Hold the outer ring of a motor's front bearing in its seat. An inward push of 300 N on the shaft ends up on your part.

Datum: the bearing's rear face, on the axis, z rearward. The ring is 62 mm outside with a 0.8 mm edge rounding, and its land begins at 51.8 mm; further in lies a rubber seal that must not be touched. The ring stands 0.25 mm out of the casting around it. That casting has three M4 threads, 11 mm deep, at 37 mm radius and at 90, 210 and 330°. A shaft shoulder of 39 mm turns in the middle. Live windings begin at 45.5 mm radius, and a rotating ring at z = 12. It is warm and dry inside the motor. 6,000 a year are needed.

The job needs a flat ring with three holes, so it is stamped from DC01 steel, 3 mm thick, then tumbled and zinc plated. A progressive die pierces the holes and the bore and blanks the outside.

The bore is 54 mm. It overlaps the bearing's ring by 4 mm a side, stays off the rubber seal and clears the turning shoulder by 7.5 mm. The outside is 87 mm, which leaves 4.2 mm of steel beyond the 4.5 mm screw holes and 2 mm of air to the windings.

Each screw carries 100 N of the push, 6.8 mm outside the bearing's flat face. A strip only 10 mm wide would see 680/15 = 45 MPa. Tightening the screws adds to this; to be tested. Since the bearing stands 0.25 mm proud, the plate meets it before the casting and always clamps it. The screws alone centre the plate, which must be held in place until they are started.

CAD program (CadQuery, mm):

```python
"""Clamp plate."""

import math
import cadquery as cq

CLEARANCE = {3: 3.4, 4: 4.5, 5: 5.5}
CLAMP_D, CLAMP_BORE, CLAMP_T, CLAMP_R, CLAMP_ANGLES = 87, 54, 3, 37, (90, 210, 330)


def polar(radius, angle):
    return radius * math.cos(math.radians(angle)), radius * math.sin(math.radians(angle))


CLAMP_HOLES = [polar(CLAMP_R, a) for a in CLAMP_ANGLES]

plate = (
    cq.Workplane("XY")
    .circle(CLAMP_D / 2)
    .circle(CLAMP_BORE / 2)
    .extrude(CLAMP_T)
    .cut(
        cq.Workplane("XY")
        .pushPoints(CLAMP_HOLES)
        .circle(CLEARANCE[4] / 2)
        .extrude(CLAMP_T)
    )
)

result = plate
```
